Inside a round metal can, a capacitor roll needs a part at its upper end that centres it, holds it down and insulates its edge from the can at 440 V. Heights count from the roll's upper end face.

- Roll: 36 mm across. Its core, 9 mm across, stands 4 mm proud.
- Can: 43.5 mm bore.
- A copper tab is soldered to the roll's end. It needs a free space 32 mm across, up to the panel.
- Above: a flat panel, with its underside at 6.3 mm. Two tongues hang 1.5 mm from it, each 15.5 mm wide and 1.5 mm thick, centred 15 mm either side of the axis. They must key into this part.
- Load: a 220 N push, 10.3 mm off the axis towards one tongue, passes from panel to roll.
- Oil must flow from the middle out to the can's wall.
- It is dried at 85 °C under vacuum, then stays in castor oil.
- Make 40,000 a year.

I use a cup with its mouth down over the roll and a collar on its back for the panel. The collar is 35 mm across, so it stands directly above the 36 mm roll and the push goes straight down through the 1 mm floor without bending it. The stress is 220 N / 60 mm² = 3.7 MPa on average and about 12 MPa beside the nearer gap, as the load is off centre. PP yields near 30 MPa when cool; the hot cup is to be tested.

A 33 mm opening in the floor leaves the tab its space and still overlaps the roll's edge by 1.5 mm to hold it down. Two gaps in the collar, 16 mm wide at its free edge, take the tongues and let oil out to the can.

The 12 mm deep wall stands between roll and can. Six ribs centre the roll with 0.25 mm of play, and their bevelled ends guide it in.

PP insulates and suits the oil. At 40,000 a year it is injection moulded, with 1° of draft on the wall.

The model, in build123d:

```python
"""Top cup. Fitted mouth down; its collar carries the panel and holds the roll down, with two gaps for the oil.
Drawn mouth up, with Z = 0 at the back of the floor, which sits 1 mm above the roll's upper end face once fitted.
PANEL_Z, ROLL_Z and TOP_CUP_Z count up from the can's bottom."""

from math import radians, tan
from build123d import *

PANEL_Z = 85
ROLL_R = 18
ROLL_H = 76
ROLL_Z = 2.7
CUP_R, CUP_H, CUP_WALL, CUP_CORNER, DRAFT = 21.5, 12, 1, 2, 1
RIBS = 6
RIB_T = 0.8
RIB_PLAY = 0.25
RIB_LEAD = 1
COLLAR_R = 17.5
COLLAR_GAP = 16
TOP_CUP_Z = ROLL_Z + ROLL_H + CUP_WALL
COLLAR_H = PANEL_Z - TOP_CUP_Z
UP = (Align.CENTER, Align.CENTER, Align.MIN)
DOWN = (Align.CENTER, Align.CENTER, Align.MAX)
SLOPE = tan(radians(DRAFT))


def ribbed_cup():
    """A cup that fits the can, with ribs that centre the roll."""
    foot, seat = CUP_R - CUP_H * SLOPE, ROLL_R + RIB_PLAY
    with BuildPart() as cup:
        Cone(foot, CUP_R, CUP_H, align=UP)
        fillet(cup.edges().group_by(Axis.Z)[0], CUP_CORNER)
        offset(amount=-CUP_WALL, openings=cup.faces().sort_by(Axis.Z)[-1])
        with BuildSketch(Plane.XY.offset(CUP_WALL)):
            with PolarLocations(seat, RIBS):
                Rectangle(foot - CUP_WALL / 2 - seat, RIB_T + CUP_H * SLOPE, align=(Align.MIN, Align.CENTER))
        extrude(amount=CUP_H - 2 * CUP_WALL, taper=DRAFT / 2)
        with Locations((0, 0, CUP_H - CUP_WALL)):  # lead-in
            Cone(seat, seat + RIB_LEAD, 2 * RIB_LEAD, align=DOWN, mode=Mode.SUBTRACT)
    return cup.part


plain = ribbed_cup()
hole, lean = COLLAR_R - CUP_WALL, COLLAR_H * SLOPE
with BuildPart() as cup:
    add(plain)
    Hole(hole)
    with BuildSketch(Plane.XZ):
        Polygon((hole, 0), (hole + lean, -COLLAR_H), (COLLAR_R - lean, -COLLAR_H), (COLLAR_R, 0), align=None)
    revolve(axis=Axis.Z)
    with BuildSketch(Plane.XZ):
        Trapezoid(COLLAR_GAP, COLLAR_H, 90 - 3 * DRAFT, align=(Align.CENTER, Align.MAX))
    extrude(amount=CUP_R, both=True, mode=Mode.SUBTRACT)

result = cup.part
```
